Needed: the right-hand propeller of a twin-motor toy airplane that weighs 93 g and flies at about 8 m/s. It sits behind the wing and pushes.

- Shaft: smooth steel, 1.0 mm in diameter, standing 5 mm out of the motor's rear face. No screw or key.
- The motor delivers 1.1 mN m at 30,500 rpm.
- Seen from behind, it turns anticlockwise.
- Standing thrust at least 0.24 N, and useful thrust left at flying speed.
- The wing's trailing edge ends 2 mm ahead of the motor's rear face at the shaft, and about level with it 30 mm inboard; the blades must keep clear of it.
- It will strike grass and pavement, and the buyer must be able to pull it off and press on a new one.
- 100,000 a year.

The motor gives 1.1 mN m × 3,194 rad/s = 3.5 W. With a 56 mm disc, 0.27 N takes 1.8 W in the ideal case, so two simple blades at about 50% efficiency should do; the thrust is to be tested.

The pitch is 28 mm, which advances at 14 m/s and leaves bite at 8 m/s. The blade angle falls to 9° at the tip and is held at 23° near the root. The chord is about 9 mm over the middle of the blade, and the thickness falls from about 1.4 mm at the hub to 0.8 at the tip.

Polypropylene bends in a strike where a stiffer plastic would snap. The hub is 3.8 mm thick and starts 1 mm off the motor. Its blind bore, 0.97 mm wide and 4 mm deep, may measure 0.92 to 0.98, so it is always tight on the shaft. Thrust pushes the propeller further on. The blades' middle is 4.9 mm behind the motor's face, clear of the wing.

The model, in FreeCAD:

```python
"""Right propeller."""

import math
import FreeCAD as App
import Part
from FreeCAD import Vector

SHAFT_OUT = 5
PROP_D, PROP_PLANE = 56, 4.9
PROP_HUB_D, PROP_HUB_FROM, PROP_HUB_TO = 3.8, 1, 7
PROP_BORE = 0.97
PROP_PITCH, BLADE_ROOT_ANGLE = 28, 23  # about 0.27 N standing on 1.75 A, and 0.16 N at 7 m/s
BLADE_PLAN = [  # radius, leading edge, trailing edge, thickness
    (1, 1.1, -1.1, 1.5),
    (4.5, 2.6, -2.6, 1.3),
    (8, 3.9, -3.9, 1.2),
    (12, 4.5, -4.5, 1.1),
    (16, 4.5, -4.4, 1),
    (20, 4.3, -4, 1),
    (23.5, 4, -3.5, 0.9),
    (26, 2.7, -3.1, 0.9),
    (PROP_D / 2, 0, -2.2, 0.8),
]
BLADE_ROWS = [(radius, lead, trail, min(BLADE_ROOT_ANGLE, math.degrees(math.atan(PROP_PITCH / (math.tau * radius)))), thick) for radius, lead, trail, thick in BLADE_PLAN]
BLADE_SECTION = [(1, 0), (0.85, 0.4), (0.3, 0.5), (-0.4, 0.48), (-0.88, 0.36), (-1, 0)]  # share of the half chord, share of the thickness


def slope(degrees):
    return math.tan(math.radians(degrees))


def blade_plane(radius, angle):
    """The plane of a blade's section, with x along the chord toward the leading edge."""
    turn = App.Rotation(Vector(0, 1, -slope(angle)), Vector(0, slope(angle), 1), Vector(1, 0, 0), "ZXY")
    return App.Placement(Vector(radius, 0, PROP_PLANE), turn)


def blade_section(radius, lead, trail, angle, thick):
    plane, middle, half = blade_plane(radius, angle), (lead + trail) / 2, (lead - trail) / 2
    turn = [(u, v, math.acos(u)) for u, v in BLADE_SECTION] + [(u, -v, math.tau - math.acos(u)) for u, v in BLADE_SECTION[-2::-1]]
    points = [plane.multVec(Vector(middle + u * half, v * thick, 0)) for u, v, _ in turn[:-1]]
    curve = Part.BSplineCurve()
    curve.interpolate(Points=points, PeriodicFlag=True, Parameters=[at for *_, at in turn])
    return Part.Wire([curve.toShape()])


def make_right_propeller():
    """Turns about +z and blows toward +z."""
    hub = PROP_HUB_D / 2
    round_from = Vector(hub - 0.05, 0, PROP_HUB_TO - 0.8)
    round_middle = Vector(hub - 0.85 + 0.8 * math.sqrt(0.5), 0, PROP_HUB_TO - 0.8 + 0.8 * math.sqrt(0.5))
    round_to = Vector(hub - 0.85, 0, PROP_HUB_TO)
    outline = Part.makePolygon([
        round_to,
        Vector(0, 0, PROP_HUB_TO),
        Vector(0, 0, PROP_HUB_FROM),
        Vector(hub - 0.1, 0, PROP_HUB_FROM),
        Vector(hub, 0, PROP_PLANE),
        round_from,
    ])
    arc = Part.Arc(round_from, round_middle, round_to).toShape()
    profile = Part.Face(Part.Wire(outline.Edges + [arc]))
    propeller = profile.revolve(Vector(0, 0, 0), Vector(0, 0, 1), 360)

    blade = Part.makeLoft([blade_section(*row) for row in BLADE_ROWS], True, False, False, 8)
    other_blade = blade.rotated(Vector(0, 0, 0), Vector(0, 0, 1), 180)
    propeller = propeller.fuse([blade, other_blade]).removeSplitter()

    base = Vector(0, 0, PROP_HUB_FROM)
    bore = Part.makeCylinder(PROP_BORE / 2, SHAFT_OUT - PROP_HUB_FROM, base)
    countersink = Part.makeCone(PROP_BORE / 2 + 0.3, PROP_BORE / 2, 0.3, base)
    return propeller.cut(bore.fuse(countersink)).removeSplitter()


result = make_right_propeller()
Part.show(result)
```
